The tool drive of a robot slides into the wrist from the front as one unit. This ring holds it there.

Measure from the wrist's front face, on the tool axis, z toward the tool; mm. The wrist has a bore of 80, a face 112 across, and six M4 threads, 9 deep, on a 98 circle from 30°. The reducer's flange, 79 across, has its front at z = -17. A round body of 63 continues from it to z = 7. Six M4 screws on a 71 circle, from 0°, come through that flange from behind and reach 10 past its front.

A tool plate, 112 across, turns at z = 10. A 3 mm gauge pin through it, on the 98 circle at 300°, must find a hole at the joint's zero.

Peak loads: 157 N m of tilting, 42 N m of twist. 24 a year.

Drive and wrist must share one axis, so this is a turned part: spigot and bore are cut in one chucking, from 6061 tube. The spigot, 79.9 mm across and 17 mm long, centres in the wrist. The 63 mm bore centres the reducer.

Six M4 threads in the spigot's rear face, 12 mm deep, take the reducer's screws. The wall there is 8.5 mm, which leaves 2 mm of metal inside the threads.

In front is a flange, 112 mm across to match the wrist and 9 mm thick, which ends 1 mm short of the turning tool plate. Its six screw heads therefore sink 4.5 mm, just below the surface. Tilting pulls the worst screw with 157 / (3 × 0.049) = 1.07 kN, which an M4 carries.

A 3 mm hole, 6 mm deep, at 300° lies midway between two screws and takes the gauge pin.

The part in OpenSCAD (millimetres):

```openscad
// Nose ring; z = 0 is the wrist's centre, 76 behind the wrist's front face.

$fn = 96;
eps = 0.01;

FACE_U = 102;
WIDE_FIT = 0.1;
LEAD = 0.5;  // lead-in chamfer
M4 = 4;
M4_PITCH = 0.7;
M4_CORE = 3.3;
M4_CLEAR = 4.5;
M4_SPOT = 8;  // counterbores
SMALL_GAUGE = 3;
BOSS_END = [112, 76];  // diameter, z
TOOL_BORE = 80;
NOSE_PCD = 98;
FLANGE_T = 16;
TWIST_GAUGE_ANGLE = 300;  // on the nose ring's bolt circle
UNIT_W = 10;
UNIT_PCD = 71;
UNIT_PILOT = 63;
UNIT_LENGTH = 37;
UNIT_U = FACE_U - FLANGE_T - UNIT_LENGTH;

NOSE_TOP = FACE_U - FLANGE_T - 1;
NOSE_SEAT = UNIT_U + UNIT_W;
NOSE_SINK = 4.5;

module ring(pcd, count, start = 0) {
    for (k = [0 : count - 1])
        rotate([0, 0, start + 360 * k / count])
            translate([pcd / 2, 0, 0])
                children();
}

// Hole down from z = 0.
module bore(d, depth) {
    translate([0, 0, -depth])
        cylinder(d = d, h = depth + eps);
}

// Blind thread, drilled three pitches deeper.
module tap_m4(depth) {
    bore(M4, depth);
    bore(M4_CORE, depth + 3 * M4_PITCH);
}

module counterbore_m4(depth, sink) {
    bore(M4_CLEAR, depth);
    bore(M4_SPOT, sink);
}

module nose_section() {
    pilot = UNIT_PILOT / 2;
    spigot = (TOOL_BORE - WIDE_FIT) / 2;
    rim = BOSS_END[0] / 2;

    polygon([
        [pilot, NOSE_SEAT + LEAD],
        [pilot + LEAD, NOSE_SEAT],
        [spigot - LEAD, NOSE_SEAT],
        [spigot, NOSE_SEAT + LEAD],
        [spigot, BOSS_END[1]],
        [rim - LEAD, BOSS_END[1]],
        [rim, BOSS_END[1] + LEAD],
        [rim, NOSE_TOP - LEAD],
        [rim - LEAD, NOSE_TOP],
        [pilot, NOSE_TOP]
    ]);
}

module nose() {
    difference() {
        rotate_extrude($fn = 240)
            nose_section();

        translate([0, 0, NOSE_TOP])
            ring(NOSE_PCD, 6, 30)
                counterbore_m4(NOSE_TOP - BOSS_END[1] + eps, NOSE_SINK);

        translate([0, 0, NOSE_SEAT])
            ring(UNIT_PCD, 6)
                rotate([180, 0, 0])
                    tap_m4(12);

        translate([0, 0, NOSE_TOP])
            ring(NOSE_PCD, 1, TWIST_GAUGE_ANGLE)
                bore(SMALL_GAUGE, 6);
    }
}

nose();
```
